Two million of these a year carry 30 A from a crimped cable of 4 to 6 mm², stripped over 7 mm, into a sprung socket that needs a 4.0 mm pin entering 8 mm deep. Taking the pin's tip as datum, the plastic housing guides it in a 4.1 mm hole from 11.5 mm, stops it with a 45° step at 12.7 mm and leaves a 5.4 mm bore behind; the tips of six steel tongues, 4.4 mm apart across the axis, wait at 14.75 mm to hold it against an 89 N pull. It goes in from the cable end, and a cable seal begins at 34 mm.

Copper keeps the loss low, and a third of a 5.3 mm bar would end as chips if I turned this shape. I head it cold from wire in two blows, one for the pin and one for the crimp barrel, then roll the waist, drill the sight hole through one wall of the barrel and tin it.

The pin is 4 mm with a 1 mm nose radius, so it spreads the socket's springs gently. At 12.7 mm a 45° shoulder rises to 5.3 mm and meets the housing's step. The catching edge is at 14.5 mm, which gives the tongues 0.25 mm to drop in. The waist behind it is 4.3 mm, just inside the tongue tips. Its 14.5 mm² is more than the pin's 12.6 mm², so it doesn't throttle the current.

The crimp barrel is 3.6 mm inside and 7 mm deep to suit the stripped length, with a bell mouth for the strands and a 1.2 mm hole to see them. The whole contact is 28.5 mm long and ends clear of the seal.

The part in OpenSCAD (millimetres):

```openscad
// Pin contact. Its shoulder lies between the housing's stop and the ring's tongues.

$fn = 96;

EDGE = 0.2;
LEAD_IN = 1.2;
PIN_D = 4;
PIN_X = 11.5;
PIN_STOP_X = 24.2;
CONTACT_D = 5.3;
WAIST_D = 4.3;
WAIST_L = 2.6;
SHANK_L = 14;
CRIMP_BORE_D = 3.6;
CRIMP_MOUTH_D = 4.4;
CRIMP_L = 7;
SIGHT_D = 1.2;
SIGHT_X = 0.8;
PIN_L = PIN_STOP_X - PIN_X;
PIN_CATCH = 14.5;
PIN_NOSE_R = 1;
PIN_FRONT = [
    [0, 0],
    // the rounded nose
    for (a = [180 : -360 / $fn : 90])
        [PIN_NOSE_R + PIN_NOSE_R * cos(a), PIN_D / 2 - PIN_NOSE_R + PIN_NOSE_R * sin(a)],
    [PIN_L, PIN_D / 2],
    [PIN_L + (CONTACT_D - PIN_D) / 2, CONTACT_D / 2]
];

// The solid of revolution of [x, radius] points about X.
module turned(profile) {
    rotate([0, 90, 0])
        rotate_extrude()
            polygon([for (p = profile) [p[1], p[0]]]);
}

// The closed barrel with its bell mouth, as [x, radius].
function crimp_barrel(end) = [
    [end - EDGE, CONTACT_D / 2],
    [end, CONTACT_D / 2 - EDGE],
    [end, CRIMP_MOUTH_D / 2],
    [end - LEAD_IN / 2, CRIMP_BORE_D / 2],
    [end - CRIMP_L, CRIMP_BORE_D / 2],
    [end - CRIMP_L - 0.5, 0]
];

function groove(start, end, d, floor_d) =
    [[start, d / 2], [start, floor_d / 2], [end, floor_d / 2], [end, d / 2]];

// A contact with that front: the ring's tongues drop into its waist, and a sight hole shows the strands.
module contact(front, catch) {
    end = catch + SHANK_L;
    difference() {
        turned(concat(
            front,
            groove(catch, catch + WAIST_L, CONTACT_D, WAIST_D),
            crimp_barrel(end)
        ));
        translate([end - CRIMP_L + SIGHT_X, 0, 0])
            cylinder(d = SIGHT_D, h = CONTACT_D);
    }
}

contact(PIN_FRONT, PIN_CATCH);
```
